Two cables, 18 and 13 mm thick, run up through a fixed steel tube in a robot's waist. They twist by 165° each way, all day, and must never rub on steel. Design what protects them.

Datum is the tube's lower flange face. The tube is bored 39 mm, its flange is 69 mm across, and its top end stands 144 mm above the datum. A turning casting with a 39 mm hole begins 6 mm above that end.

On a 58 mm circle the flange has two tapped M4 holes, opposite each other. On the same circle, at 45° to them, sit four M4 cap screw heads, 7 mm across and 4 mm high. The space below is open. There is a little grease about. 300 a year.

Acetal slides well against cable jackets, shrugs off grease and turns cleanly, so this is a lathe part from rod.

The cables need 18 + 13 = 31 mm side by side. A 36 mm bore leaves them 5 mm to move. The outside is 38.8 mm, which drops into the 39 mm tube and leaves a 1.4 mm wall, enough because the steel backs it.

The liner stands 4 mm past the tube's top, so the cables clear the steel rim, and stays 2 mm short of the turning casting. Below, a 6 mm flange covers the tube's flange. Its mouth flares from 36 to 42 mm, since the cables enter there at an angle.

Two 4.5 mm holes take M4 screws into the tube's flange. Four 8 mm holes let the flange sit down over the existing screw heads, which end 2 mm below its face.

CAD program (CadQuery, mm):

```python
"""Tube liner. z = 0 is the upper face of the tube's flange, 5 above the datum, which lies at z = -5."""

import cadquery as cq

LEAD = 0.5  # lead-in chamfer
CLEAR = {3: 3.4, 4: 4.5, 5: 5.5, 6: 6.6, 8: 9, 10: 11, 12: 13.5, 16: 18}
SINK = {3: 6.2, 4: 8, 5: 9.5, 6: 11, 8: 14, 10: 17.5, 12: 20}  # counterbores for cap screws
DECK_LOW = 146
CABLE_TUBE_BORE = 39
CABLE_TUBE_TOP = 285
CABLE_TUBE_FLANGE = (69, 5)
CABLE_TUBE_PCD = 58
LINER_BORE, LINER_FLANGE, LINER_PROUD, LINER_PLAY = 36, 6, 4, 0.2

CABLE_TUBE_LENGTH = CABLE_TUBE_TOP - DECK_LOW

bore = LINER_BORE / 2
r = (CABLE_TUBE_BORE - LINER_PLAY) / 2
flange = CABLE_TUBE_FLANGE[0] / 2 + 1
seat = -CABLE_TUBE_FLANGE[1]
back = seat - LINER_FLANGE
end = CABLE_TUBE_LENGTH + LINER_PROUD

# Half section (radius, z)
liner_profile = [
    (bore, seat),
    (bore + 1, back + 2),
    (bore + 3, back),
    (flange - LEAD, back),
    (flange, back + LEAD),
    (flange, seat - LEAD),
    (flange - LEAD, seat),
    (r, seat),
    (r, end - 0.3),
    (r - 0.3, end),
    (bore + 0.7, end),
    (bore, end - 2),
]

result = (
    cq.Workplane("XZ")
    .polyline(liner_profile)
    .close()
    .revolve(360, (0, 0, 0), (0, 1, 0))
    # Screws that hold the liner to the tube's flange
    .faces("<Z")
    .workplane(origin=(0, 0, 0))
    .polarArray(CABLE_TUBE_PCD / 2, 0, 360, 2)
    .hole(CLEAR[4], LINER_FLANGE + 1)
    # Room for the heads of the tube's own screws
    .faces("<Z")
    .workplane(origin=(0, 0, 0))
    .polarArray(CABLE_TUBE_PCD / 2, 45, 360, 4)
    .hole(SINK[4], LINER_FLANGE + 1)
)
```
